A sputtering head stands on a polished tube that passes through the floor of a vacuum chamber. Users slide and turn the tube to set the head, then lock it. This part guides, locks and seals the tube.

Datum: top of the floor.
- Floor: 304L, 20 mm thick, hole 40.2 mm, joint vacuum-tight.
- Tube: 25 mm outside. Air pushes it up with 50 N.
- Seal: O-ring 25 x 3, pressed from below by a ring of 29.6 mm diameter that enters 6.3 mm; its lip stops on the part's end face.
- A nut with an M40x1.5 thread draws that ring up.
- The head's underside comes down to 55 mm above the datum.
- Below the floor a neighbour stands 32 mm from the tube's axis.
- Locking is done from inside the chamber with a hex key.
- 60 a year.

Guiding, locking and sealing all want the same axis, so one turned piece does all three. It is 304L, to weld to the floor.

The bore is 25.06 mm and guides the tube over 60 mm, which limits its lean to about 0.06/60 = 1 mrad. A 46 mm collar rests on the floor and rises 22 mm, well under the head. Half of its upper part is freed by two saw cuts 1.5 mm wide, and an M4 screw across the upright cut pinches it on the tube. The lower 8.5 mm stays whole, so clamping doesn't strain the weld.

Below, the 40 mm body runs to 48 mm under the datum and ends in the M40x1.5 thread. A recess of 29.8 mm, 10 mm deep, holds the seal: 2.4 mm of radial room squeezes the 3 mm cord by 20%. With the ring 6.3 mm in, the cord has 3.7 mm of height.

The part in CadQuery (millimetres):

```python
"""Gun gland. z = 0 is the chamber's floor: a split collar above it, an O-ring gland with M40x1.5 below."""

import cadquery as cq

STALK_D = 25
GLAND_D = 40
CLEAR = {3: 3.4, 4: 4.5, 5: 5.5, 6: 6.6, 8: 9, 10: 11}

GLAND_END = -48
COLLAR_D = 46
COLLAR_H = 22
PINCH = (-17.5, 16)
SLIT = 1.5
SLIT_Z = 8.5

bore, r = STALK_D + 0.06, COLLAR_D / 2

gland = (
    cq.Workplane("XZ")
    .polyline([
        (bore / 2, COLLAR_H),
        (r, COLLAR_H),
        (r, 0),
        (GLAND_D / 2, 0),
        (GLAND_D / 2, GLAND_END),
        (29.8 / 2, GLAND_END),
        (29.8 / 2, GLAND_END + 10),
        (bore / 2, GLAND_END + 10),
    ])
    .close()
    .revolve(360, (0, 0), (0, 1))
    .faces(">Z").edges().chamfer(0.5)
    .faces("<Z").edges().chamfer(1)
)

slits = cq.Workplane("XY", origin=(-r, 0, SLIT_Z))
gland = (
    gland
    .cut(slits.box(r, SLIT, COLLAR_H - SLIT_Z, centered=(False, True, False)))
    .cut(slits.box(r, COLLAR_D, SLIT, centered=(False, True, False)))
)

# Pinch screw: head and clearance on the -y side, M4 thread on the +y side
gland = (
    gland
    .copyWorkplane(cq.Workplane("XZ", origin=(0, -r, 0)))
    .pushPoints([PINCH])
    .cboreHole(CLEAR[4], 8, r - 7, depth=r)
    .pushPoints([PINCH])
    .hole(4)
)

result = gland
```
